A robot arm needs a plate that carries its name and data for as long as it works. It goes on the inner side of the moving link, on a milled pad 78 mm wide and 138 mm high with corners of 10 mm radius, sunk at least 1 mm below the painted casting around it. The plate carries no load, but it must not stand proud where sleeves or cables could catch it, and it sees dust, splashing water and cleaning. 200 are made a year.

Aluminium 5052 resists wet dust, and anodising gives it a hard surface that takes the marking. At 1 mm thick the plate lies no higher than the casting round its pad.

It measures 70 × 130 mm, which leaves a 4 mm border on the pad all round, enough to place it by eye. Its corners have a 6 mm radius: the pad's 10 less that border, so the gap stays even round the corners.

There are no holes. The pad gives 91 cm² for adhesive, and the casting needs no threads there. The outline is cut by laser and deburred.

CAD program (FreeCAD, mm):

```python
"""Name plate."""

import FreeCAD as App
import Part
from FreeCAD import Vector

NAME_PLATE = (70, 130, 1)

wide, high, thick = NAME_PLATE
radius = 6

plate = Part.makeBox(wide, high, thick, Vector(-wide / 2, -high / 2, 0))
corners = [
    e for e in plate.Edges
    if abs(e.Vertexes[0].Z - e.Vertexes[-1].Z) > thick / 2
]
plate = plate.makeFillet(radius, corners)

result = plate
Part.show(result)
```
